Two gearmotors lie side by side in a crawler's hull, and one part must hold them and their bevel pinions. Datum: the motors' front faces, at axle height, on the middle plane. Motor axes lie at ±21.2 mm; each motor has a 25 x 2 mm pilot and four M4 threads on a 32 mm circle. Ahead of it, each pinion runs in two needle bearings, 21 x 12 mm, and a flanged thrust bush.

The hull offers a bed 50 mm wide, from 1 to 28.5 mm ahead and 18 mm below the axes, with M5 threads 8 and 21 mm ahead. From 28.8 mm ahead runs a 12 mm web, its top 11.5 mm above the axes, with 4 mm dowels at 35 and 80 mm. Chains pass outside ±37.7 mm, 15.7 to 22.8 mm above and below the axes. Their rails fasten to this part's sides, and a guard to its top.

In a turn on the spot the pinions twist it with 58 N m about the fore-and-aft axis. In straight reverse, at the same torque, they lift it with 1.9 kN, 35 mm ahead. Dry gas; 30 a year.

Pinion and motor must share an axis, so I put both seats in one milled block of 6061 and bore each pair in line. It is 28.5 mm thick: a 2.5 mm pilot recess, a gap of 0.5 mm, two needle bearings and the bush's 1.5 mm spigot.

The 58 N m is taken at the foot. On a half-width of 25 mm it asks 58 / 0.025 = 2.3 kN of clamping. The lift in reverse asks more: about the bed's rear edge it is 1.9 x 34 = 65 N m, and the screws' levers there are 7 and 20 mm, so each must clamp with 65 / 27 = 2.4 kN. Two M5 screws through the full height, tightened to 4 N m, give about 4 kN each. A tongue reaches forward over the web but stands 0.3 mm clear of it, so it cannot lift the foot off its bed. A round hole on the near dowel and an open slot on the far one locate it without forcing the spacing.

The sides reach 42.25 mm only between the chain's two runs, where the rails are screwed on. They slope in to 34 mm beside the upper run and to 33 mm at the foot. The motor screws are sunk, leaving 6 mm under their heads.

The model, in CadQuery:

```python
"""Motor mount. z = 0 is the motors' seat; z runs ahead and y up. Two screws draw its foot down on the hull's bed; the tongue only locates it, on the web's two dowels."""

import math
import cadquery as cq

PITCH = {1.6: 0.35, 2: 0.4, 2.5: 0.45, 3: 0.5, 4: 0.7, 5: 0.8, 6: 1, 8: 1.25}
CLEAR = {1.6: 1.8, 2: 2.4, 2.5: 2.9, 3: 3.4, 4: 4.5, 5: 5.5, 6: 6.6, 8: 9}
LEAD_IN = 0.5
SLIP = 0.04
RUN = 0.06
TIGHT = 0.02
WEB_HALF = 6
WEB_TOP = 11.5
RAIL_SCREWS = (7, 21.5)
MOTOR_X = 21.2
MOTOR_BOSS = 25
MOTOR_CIRCLE = 32
MOUNT_HALF, MOUNT_LANE, MOUNT_FLAT, MOUNT_T, MOUNT_SEAT = 42.25, 34, 8.75, 28.5, 6  # MOUNT_LANE clears the chain
MOUNT_TONGUE, MOUNT_DOWELS, MOUNT_DOWEL, MOUNT_FORK = (57.5, 13), (35, 80), (4, 24, 10), 77  # dowel: across, long, in the web; the fork's root
MOUNT_FOOT = -18
MOUNT_RELIEF = 0.3
MOUNT_SCREWS, MOUNT_COUNTERBORE = (8, 21), (10, 9)  # counterbore: across, deep
MOUNT_TOP = WEB_TOP + MOUNT_TONGUE[1]
CASE_TAB = 12
CASE_SCREW_X = 25
NEEDLE_BEARING_OD = 21  # outside diameter, once pressed in


def polar(r, degrees):
    return r * math.cos(math.radians(degrees)), r * math.sin(math.radians(degrees))


def circle_of(d, count, start=0):
    return [polar(d / 2, start + 360 * k / count) for k in range(count)]


def tap(part, plane, places, m, depth):
    """A blind thread, with its core hole two pitches deeper."""
    pitch = PITCH[m]
    core = round((m - pitch) * 20 + 0.01) / 20
    return part.copyWorkplane(plane).pushPoints(places).cboreHole(core, m, depth, depth + 2 * pitch)


def mount_side(x):
    """Corners of the mount's left side, from x below to x above; its slopes are tangent to the motor."""
    rise = MOUNT_FLAT + MOUNT_HALF - x
    return [(x, -rise), (MOUNT_HALF, -MOUNT_FLAT), (MOUNT_HALF, MOUNT_FLAT), (x, rise)]


# body
_, *flat, high = mount_side(MOUNT_LANE)
half = [(MOUNT_HALF + MOUNT_FLAT + MOUNT_FOOT, MOUNT_FOOT), *flat, high, (MOUNT_LANE, MOUNT_TOP)]
mount = (
    cq.Workplane("XY")
    .polyline(half + [(-x, y) for x, y in half[::-1]])
    .close()
    .extrude(MOUNT_T)
)
mount = mount.edges("|Z").filter(lambda e: abs(e.Center().y - high[1]) < 0.01).fillet(10.5)
mount = mount.edges("|Z and (>Y or <Y)").fillet(2)

# tongue
tongue = cq.Workplane("XY", origin=(-WEB_HALF, WEB_TOP + MOUNT_RELIEF, MOUNT_T)).box(
    2 * WEB_HALF, MOUNT_TONGUE[1] - MOUNT_RELIEF, MOUNT_TONGUE[0], centered=False
)
mount = mount.union(tongue)

# slot in the tongue's tip, which holds the front dowel sideways only
fork = (
    cq.Workplane("XY", origin=(0, (WEB_TOP + MOUNT_TOP) / 2, MOUNT_FORK))
    .rect(MOUNT_DOWEL[0] + RUN, 2 * MOUNT_TONGUE[1])
    .extrude(MOUNT_TONGUE[0])
)
mount = mount.cut(fork)

# motor seats and needle bearings
motors = [(MOTOR_X, 0), (-MOTOR_X, 0)]
boss_r = (MOTOR_BOSS + SLIP) / 2
bearing_r = (NEEDLE_BEARING_OD - TIGHT) / 2
bore = (
    cq.Workplane("XZ")
    .polyline([
        (0, 0),
        (boss_r + LEAD_IN, 0),
        (boss_r, LEAD_IN),
        (boss_r, 2.5),
        (bearing_r + 0.3, 2.5),
        (bearing_r, 2.8),
        (bearing_r, MOUNT_T),
        (0, MOUNT_T),
    ])
    .close()
    .revolve(360, (0, 0, 0), (0, 1, 0))
)
for x, y in motors:
    mount = mount.cut(bore.translate((x, y, 0)))

# motor screws
screws = [(x + dx, y + dy) for x, y in motors for dx, dy in circle_of(MOTOR_CIRCLE, 4, 45)]
mount = (
    mount.copyWorkplane(cq.Workplane("XY", origin=(0, 0, MOUNT_T)))
    .pushPoints(screws)
    .cboreHole(CLEAR[4], 7.5, MOUNT_T - MOUNT_SEAT, MOUNT_T)
)

# foot screws and rear dowel, from the top
top = cq.Workplane("ZX", origin=(0, MOUNT_TOP, 0))
mount = (
    mount.copyWorkplane(top)
    .pushPoints([(z, 0) for z in MOUNT_SCREWS])
    .cboreHole(CLEAR[5], *MOUNT_COUNTERBORE, MOUNT_TOP - MOUNT_FOOT)
)
mount = (
    mount.copyWorkplane(top)
    .pushPoints([(MOUNT_DOWELS[0], 0)])
    .hole(MOUNT_DOWEL[0] + TIGHT, MOUNT_TONGUE[1])
)

# rail and case threads
for s in (1, -1):
    side = cq.Workplane(cq.Plane(origin=(s * MOUNT_HALF, 0, 0), xDir=(0, 0, 1), normal=(s, 0, 0)))
    mount = tap(mount, side, [(z, 0) for z in RAIL_SCREWS], 4, 6.5)
mount = tap(mount, top, [(CASE_TAB / 2, s * CASE_SCREW_X) for s in (1, -1)], 3, 5.5)

result = mount
```
